About 7 W has to get from six transistors on a robot joint's circuit board into an aluminium plate 20 mm away. The transistors lie within 24 mm to each side of the Y axis, from y = -20 to the edge of the round board, 46 mm from the joint's axis, under a soft pad 2.2 mm thick when fitted. A brake, 74 mm across, hangs from the plate round the axis and leaves 5 mm above the board. An encoder ring of 49 mm diameter turns round the axis beside the board. Motor leads come down at (0, -50) and need a gap 15 mm wide, from y = -36 outward. The plate has M3 threads at (±16, -40). 400 are needed a year.

The heat must pass under the brake and then up beside it, so the part is a thin shelf with two feet. It is milled from 6061 flat bar in two set-ups.

The shelf is 2.4 mm thick: 5 mm less the 2.2 mm pad leaves 2.8, so 0.4 mm stays free under the brake. The feet are 17.8 mm high and clear the brake by 1 mm. Together they have about 310 mm² of section, so they add 0.0178 / (167 × 0.00031) = 0.34 K/W, or 2.4 K at 7 W.

A 56 mm bore clears the encoder ring by 3.5 mm, and a notch 18 mm wide passes the leads. The screw heads are sunk 4 mm into the feet, below the pad's face.

The part in build123d (millimetres):

```python
"""Heat spreader 40. Its shelf lies between the brake and the six transistors, and its feet lead their heat into the bearing plate, through thermal paste.
Z is the joint's axis and points from the board to the plate; Z = 0 lies 120.5 above the board."""

from dataclasses import dataclass
from build123d import *

PITCH = {2.5: 0.45, 3: 0.5, 4: 0.7, 5: 0.8, 6: 1, 8: 1.25, 10: 1.5, 12: 1.75, 16: 2}
CLEARANCE = {2.5: 2.9, 3: 3.4, 4: 4.5, 5: 5.5, 6: 6.6, 8: 9, 10: 11, 12: 13.5, 16: 17.5}
SUNK_HEAD, SUNK = 2.24, 0.3  # ISO 10642: head over thread; and how far it lies under a curved face
COUNTERBORE = {3: 6, 4: 7.5, 5: 9, 6: 11, 8: 14, 10: 18}


@dataclass(frozen=True)
class Board:
    """A round drive board. Sockets: radius and angle about the joint's axis."""
    name: str
    d: float
    bore: float
    circle: float
    screw: float
    notch: float
    sockets: tuple
    bridge: tuple  # the cable bridge over it: its tongue's face and its back from the axis, and the knees of its arms from the middle


LARGE_BOARD = Board("large", 92, 24, 83, 3, 35, (("in", 27, 142), ("out", 27, 38), ("motor", 25.5, 270), ("brake", 30, 184), ("light", 34, 0), ("spare", 38, 345),
                                                 ("data in", 32, 107), ("data out", 32, 73)), (3.5, 16, 20))
BOARD_THICKNESS = 1.6


@dataclass(frozen=True)
class Size:
    """One size of joint. Z runs out of the link's mouth. Screw circles are (thread, count, diameter)."""
    name: str
    skin: float  # the link's diameter at its light ring
    light: float  # the light ring's width
    band: tuple  # the output flange's rim: width, wall, radial screw, the wall of the spigot in it
    face: float  # the output bearing's face
    roller: tuple  # crossed roller bearing: bore, race, outside, width, the web over the cup, how far the inner ring stands out
    gear: tuple  # catalogue size, ratio, ring diameter, ring width, cup diameter, length, boss thickness
    limits: tuple  # of the gear: kind of cup, N m on average, repeated and in an emergency stop
    seal: tuple  # between wave generator and cable tube: bore, outside, width
    motor: tuple  # stator diameter, bore, length, rotor length, N m
    ball: tuple  # shaft bearing: name, bore, outside, width
    brake: tuple  # diameter, length, N m
    housing: tuple  # diameter behind the flange, wall under the gear, flange under the gear, bearing plate
    tube: tuple  # cable tube: bore, outside, the seat of the encoder ring
    dowel: float  # clocks the drive in its link, and what sits on its output
    mount: tuple
    output: tuple
    cup: tuple
    ring: tuple
    plate: tuple
    lead: tuple  # motor leads: radius, hole, wire, amps at the rated torque
    board: Board
    rating: tuple  # rated N m (the gear passes 75%), peak N m, degrees a second
    grams: tuple  # stator, rotor, brake
    sunk: float = 0  # how much deeper the whole drive lies in its link
    band_angles: tuple = (-10, 10)  # of the radial screws in each quarter
    counterbore: float = 0  # in the output flange, so that its screws go one diameter or more into the bearing
    ring_dowels: int = 0  # they take the circular spline's torque in an emergency stop

    band_start = property(lambda s: s.light + 0.5)
    band_end = property(lambda s: s.band_start + s.band[0])
    band_floor = property(lambda s: s.band_start + 3)
    band_d = property(lambda s: s.skin - 2 * BAND_COVER * bool(s.sunk))
    band_sink = property(lambda s: round(SUNK_HEAD * s.band[2] + 2 * SUNK, 2))
    spigot = property(lambda s: s.skin - 2 * s.band[1])
    spigot_bore = property(lambda s: s.spigot - 2 * s.band[3])
    flange_top = property(lambda s: s.band_floor + s.sunk)
    top = property(lambda s: s.face - s.roller[5])  # of the output bearing's outer ring, at its seal
    rim = property(lambda s: s.light - 5)  # the same, at its screws
    back = property(lambda s: s.top - s.roller[3])  # the output bearing's back
    cup_at = property(lambda s: s.face - s.roller[4])  # where the flexspline is screwed on
    clamp = property(lambda s: max(s.gear[6], s.cup[0] - 3))  # the thickness of the cable tube's flange
    seat = property(lambda s: s.cup_at - s.gear[5])  # under the circular spline
    nose = property(lambda s: s.seat + round(0.45 * s.gear[3]))  # of the motor shaft
    floor = property(lambda s: s.seat - s.housing[1])  # of the motor's room
    shoulder = property(lambda s: s.seat - s.housing[2])  # where the housing bears on its link
    link_seat = property(lambda s: s.shoulder - s.sunk)  # the same, from the link's mouth
    seat_end = property(lambda s: s.link_seat - 2 * s.mount[0] - 4)
    end = property(lambda s: s.floor - s.motor[2] - 2.5)  # of the housing
    rear_ball = property(lambda s: s.end + 1 + WAVE_SPRING)  # the shaft's shoulder at its rear bearing
    plate_end = property(lambda s: s.end - s.housing[3])
    brake_end = property(lambda s: s.plate_end - s.brake[1])
    board_at = property(lambda s: s.brake_end - 5)
    board_top = property(lambda s: s.board_at - BOARD_THICKNESS)  # the side with the sockets
    rotor_at = property(lambda s: s.floor - 1 - (s.motor[2] - s.motor[3]) / 2)


SIZE_40 = Size("40", skin=180, light=5, band=(18, 8, 5, 8), face=13, roller=(36, 126, 160, 18, 8, 13), gear=(40, 160, 135, 17, 102, 51, 4),
               limits=("long", 586, 841, 1530), seal=(28, 35, 4), motor=(114, 82, 36, 22, 4.5), ball=("61807", 35, 47, 7), brake=(74, 15, 5.5),
               housing=(130, 9, 15, 7), tube=(23, 27, 25), dowel=6, mount=(6, 12, 147), output=(8, 8, 78), cup=(8, 12, 54), ring=(5, 12, 122),
               plate=(4, 4, 122), lead=(50, 10, "AWG12 PTFE", 21), board=LARGE_BOARD, rating=(450, 650, 120), grams=(640, 260, 430), ring_dowels=4)
BAND_COVER = 0.3
WAVE_SPRING = 1.5
SPREADER, SPREADER_BORE, SPREADER_NOTCH = [(24, -20), (24, -42), (9, -48)], 56, 34  # the corners of one side; the notch passes the motor's leads
SPREADER_SHELF, SPREADER_CORNER, SPREADER_SCREWS, SPREADER_HEADS = 2.4, 3.5, [(-16, -40), (16, -40)], 4
PAD_GAP = 2.2


def drum(d, z0, z1, plane=Plane.XY):
    """A cylinder on the plane's normal."""
    return Solid.make_cylinder(d / 2, abs(z1 - z0), plane.offset(min(z0, z1)))


def profile(*corners):
    """The half section of a turned piece, in XZ. Corners are (diameter, z), or (diameter, z, chamfer)."""
    sharp, points = [Vector(c[0] / 2, 0, c[1]) for c in corners], []
    for k, (corner, at) in enumerate(zip(corners, sharp)):
        beside = (sharp[k - 1], sharp[(k + 1) % len(sharp)])
        points += [at + (p - at).normalized() * corner[2] for p in beside] if len(corner) > 2 else [at]
    return Face(Wire.make_polygon(points))


@dataclass
class Holes:
    """Like holes that go down from a plane. A blind thread is drilled three pitches deeper, and a blind reamed hole 1 deeper."""
    plane: Plane
    spots: list
    d: float
    depth: float
    kind: str = "through"  # or flat, reamed, blind reamed, tapped, blind tapped
    countersink: float = 0

    def solids(self):
        mouth = [(self.countersink, 0), (self.d, (self.d - self.countersink) / 2)] if self.countersink else [(self.d, 0)]
        steps = [(self.d, -self.depth)]
        if self.kind == "blind tapped":
            core = self.d - PITCH[self.d]
            steps += [(core, -self.depth), (core, -self.depth - 3 * PITCH[self.d])]
        if self.kind == "blind reamed":
            steps += [(self.d - 0.1, -self.depth), (self.d - 0.1, -self.depth - 1)]
        hole = Solid.revolve(profile((0, 0), *mouth, *steps, (0, steps[-1][1])), 360, Axis.Z)
        return [hole.moved(place) for place in self.places()]

    def places(self, lift=0):
        return [self.plane.location * Pos(x, y, lift) for x, y in self.spots]

    def threads(self):
        return [{"male": False, "d": self.d, "pitch": PITCH[self.d], "from": list(a.position), "to": list(b.position)}
                for a, b in zip(self.places(), self.places(-self.depth))]


def drill(*patterns):
    """Cuts holes into the piece that is being built."""
    for holes in patterns:
        add(holes.solids(), mode=Mode.SUBTRACT)


def down_from(z, plane=Plane.XY):
    return plane.offset(z)


def up_from(z, plane=Plane.XY):
    return Plane(plane.location * Pos(0, 0, z) * Rot(180, 0, 0))


def mirrored(spots):
    """The same places, as a plane that looks the other way counts them."""
    return [(x, -y) for x, y in spots]


def spreader_plan():
    with BuildSketch() as plan:
        Polygon(*[(-x, y) for x, y in SPREADER], *SPREADER[::-1], align=None)
        Circle(SPREADER_BORE / 2, mode=Mode.SUBTRACT)
        with Locations((0, -SPREADER_NOTCH)):
            RectangleRounded(2 * SPREADER[-1][0], 30, SPREADER_CORNER, align=(Align.CENTER, Align.MAX), mode=Mode.SUBTRACT)
    return plan.sketch


def spreader_holes(s):
    face = s.board_at + PAD_GAP
    return [Holes(up_from(face), mirrored(SPREADER_SCREWS), COUNTERBORE[3], SPREADER_HEADS, "flat"),
            Holes(up_from(face + SPREADER_HEADS), mirrored(SPREADER_SCREWS), CLEARANCE[3], s.plate_end - face - SPREADER_HEADS)]


s = SIZE_40

face = s.board_at + PAD_GAP
with BuildPart() as spreader:
    extrude(down_from(face) * spreader_plan(), s.plate_end - face, dir=(0, 0, 1))
    add(drum(s.brake[0] + 2, face + SPREADER_SHELF, s.plate_end), mode=Mode.SUBTRACT)
    drill(*spreader_holes(s))

result = spreader.part
```
